A sprung robot wheel rides up and down on vertical rods. On each rod a coil spring pushes the wheel's ball bush down, and something must centre that spring and end the upward travel. Heights are from the bush's top face at normal ride.

- Rod: 12 mm, hardened; the part moves with the bush along it.
- Bush: 21 mm across.
- Spring: 22 mm outside, 1.8 mm wire, from height 3 to 72; it pushes with 36 N, and 46 N at full rise.
- Rubber stop ring: 17 mm across, underside at height 66. Upward travel must end after 7 mm.
- Stop load: up to 130 N.
- The tyre's face passes 26.5 mm from the rod's axis.
- No lubrication; 2,400 a year.

One flanged sleeve can do both jobs. The stop ring is 66 mm up and the travel is 7 mm, so the sleeve is 59 mm long and its end becomes the stop.

The 24 mm flange is 3 mm thick and carries the whole 22 mm spring. Above it the body is 17 mm across. The spring's bore is 18.4 mm, so the coils have 0.7 mm all round: centred, but free to move. The 12.5 mm bore clears the rod by 0.25 mm a side, which leaves the bush to do the guiding.

I choose acetal because it can brush the rod or the spring without grease. At the chamfered end, 130 N on about 78 mm² is only 1.7 MPa.

The shape is round throughout, so it is drilled, turned and parted off from rod. At 2,400 a year that avoids a mould and still holds the length that sets the travel.

The part in FreeCAD (millimetres):

```python
"""Spring guide. The spring stands on its flange; its end meets the rubber stop ring at the top of the wheel's travel."""

import FreeCAD as App
import Part
from FreeCAD import Vector

WHEEL_D = 170
AXLE_D = 17
RISE = 7
AXLE_Z = WHEEL_D / 2
BUSH_LENGTH = 57
BUSH_FLANGE = (27, 42, 6)
CAP_GAP = 0.5
CARRIER_Z = AXLE_Z - AXLE_D / 2 + CAP_GAP
BUSH_Z = CARRIER_Z - BUSH_FLANGE[2]
UPPER_Z = 200
GUIDE_Z, GUIDE_D, GUIDE_BORE, GUIDE_FLANGE, BUMP_T = BUSH_Z + BUSH_LENGTH, 17, 12.5, (24, 3), 6
GUIDE_LENGTH = UPPER_Z - BUMP_T - RISE - GUIDE_Z

bore, r, rim = GUIDE_BORE / 2, GUIDE_D / 2, GUIDE_FLANGE[0] / 2
profile = Part.makePolygon([
    Vector(bore, 0, 0),
    Vector(rim, 0, 0),
    Vector(rim, 0, GUIDE_FLANGE[1]),
    Vector(r, 0, GUIDE_FLANGE[1]),
    Vector(r, 0, GUIDE_LENGTH - 0.5),
    Vector(r - 0.5, 0, GUIDE_LENGTH),
    Vector(bore, 0, GUIDE_LENGTH),
    Vector(bore, 0, 0),
])
guide = Part.Face(profile).revolve(Vector(0, 0, 0), Vector(0, 0, 1), 360)

result = guide
Part.show(result)
```
